A patrol robot carries a 5 kg pouch, 110 mm long and 200 mm wide, in an open tray, and lifting gear for the lid works right behind it. The pouch must not slide into that gear on a slope. It stands on a removable aluminium cover 165 mm long and 200 mm wide. From the cover's rear edge the tray's front wall is 188 mm ahead, and rows of screw heads cross the cover at 10, 82 and 155 mm. The gear's cranks sweep a circle of 76 mm radius about an axis 24 mm behind that edge and 91 mm above the cover. Whoever services the robot also needs something to lift the cover by. Rain falls into the tray. Sixty a year.

An upright takes on both jobs: it holds the pouch's back and gives the fingers a hold. I make it an angle of 2 mm 5052, laser-cut, folded once, stitched to the cover by welding, along the bend and along the foot's rear edge, and painted with it.

Its front face stands 62 mm from the cover's rear edge, which leaves 126 mm for the 110 mm pouch. The foot runs 18 mm rearward, between two rows of screws, so every screw stays within reach. The upright is 95 mm high, and its rear face stays 60 - 52 = 8 mm ahead of the cranks' circle. The lowered lid passes more than 20 mm above its top edge. At 192 mm long it spans nearly the whole cover.

The cranks set this height. A lip of 28 mm is enough for the fingers, but it stops only the pouch's foot: at 91 mm above the cover the cranks' circle comes within 10 mm of the front face's plane, and a soft pouch that sags over the lip by more is caught. The upright reaches past that point and backs a pouch of up to 95 mm. A higher one is not held above the edge, and could still be caught if it sags over it by more than 10 mm. So I ask the pouch's designer for a height of 95 mm at most.

The high upright asks for some care when the cover comes out. When the lid moves, the cranks pass 8 mm behind the upright's top edge and can pinch a finger that is hooked over it. So the lid is opened, and the robot switched off at its isolator, before anyone takes hold there. Then the cover is slid forward, its front edge is tilted up by about 25 degrees, and it is lifted past the gear and taken out sideways.

If the full 50 N push at the top edge, they bend the sheet with 4.75 N m, or 37 MPa over its 192 mm; 5052 bears 65 MPa even where welding has softened it. The sheet's own bending moves the edge 1.6 mm toward the cranks, and the cover's adds less than 1 mm, so more than 5 of the 8 mm remain. The two rows of stitches lie about 14 mm apart and take the moment as 340 N up and down, which is little for them. The free corners are rounded to 4 mm for the hands.

CAD program (FreeCAD, mm):

```python
"""Bay fence. It keeps the load out of the lid gear, and is the service cover's handle.
x points forward and z up, from the robot's origin: the cover's rear edge lies at x = -90, and its top at z = 457."""

import math
import FreeCAD as App
import Part
from FreeCAD import Vector

SKIN = 2  # sheet of the fence, the tray and the cover
FRAME_T = 6
GASKET_FITTED = 2
BAY_Z = 445
BAY_FLOOR = BAY_Z + SKIN
COAMING_Z = BAY_FLOOR + FRAME_T
SERVICE_Z = COAMING_Z + GASKET_FITTED + SKIN
FENCE_X, FENCE_Y, FENCE_H, FENCE_FOOT = -28, 96, 95, 18  # its rear face is 8 mm ahead of the cranks' sweep, whose foremost point lies 91 mm above the cover


def at(place, y=0):
    """The point at a place of the side view."""
    return Vector(place[0], y, place[1])


def folded(top, bend, foot, half_width, thickness, corner=2):
    """Bent sheet with an upright and a foot, through the places top, bend and foot of its outer face.
    The metal lies behind the upright and above the foot; the bend's inner radius is the thickness."""
    radius = thickness
    outer = radius + thickness
    x, z = bend[0] - outer, bend[1] + outer  # the bend's axis
    c = math.sqrt(0.5)
    point = lambda px, pz: at((px, pz), -half_width)

    a = point(*top)
    b = point(bend[0], z)
    d = point(x, bend[1])
    e = point(*foot)
    f = point(foot[0], foot[1] + thickness)
    g = point(x, bend[1] + thickness)
    h = point(bend[0] - thickness, z)
    i = point(top[0] - thickness, top[1])
    section = Part.Wire([
        Part.LineSegment(a, b).toShape(),
        Part.Arc(b, point(x + outer * c, z - outer * c), d).toShape(),
        Part.LineSegment(d, e).toShape(),
        Part.LineSegment(e, f).toShape(),
        Part.LineSegment(f, g).toShape(),
        Part.Arc(g, point(x + radius * c, z - radius * c), h).toShape(),
        Part.LineSegment(h, i).toShape(),
        Part.LineSegment(i, a).toShape(),
    ])
    sheet = Part.Face(section).extrude(Vector(0, 2 * half_width, 0))

    # only the free corners have edges as long as the sheet is thick
    free = [edge for edge in sheet.Edges if abs(edge.Length - thickness) < 1e-6]
    return sheet.makeFillet(corner, free)


rows = [(FENCE_X, SERVICE_Z + FENCE_H), (FENCE_X, SERVICE_Z), (FENCE_X - FENCE_FOOT, SERVICE_Z)]
fence = folded(*rows, FENCE_Y, SKIN, corner=4)

result = fence
Part.show(result)
```
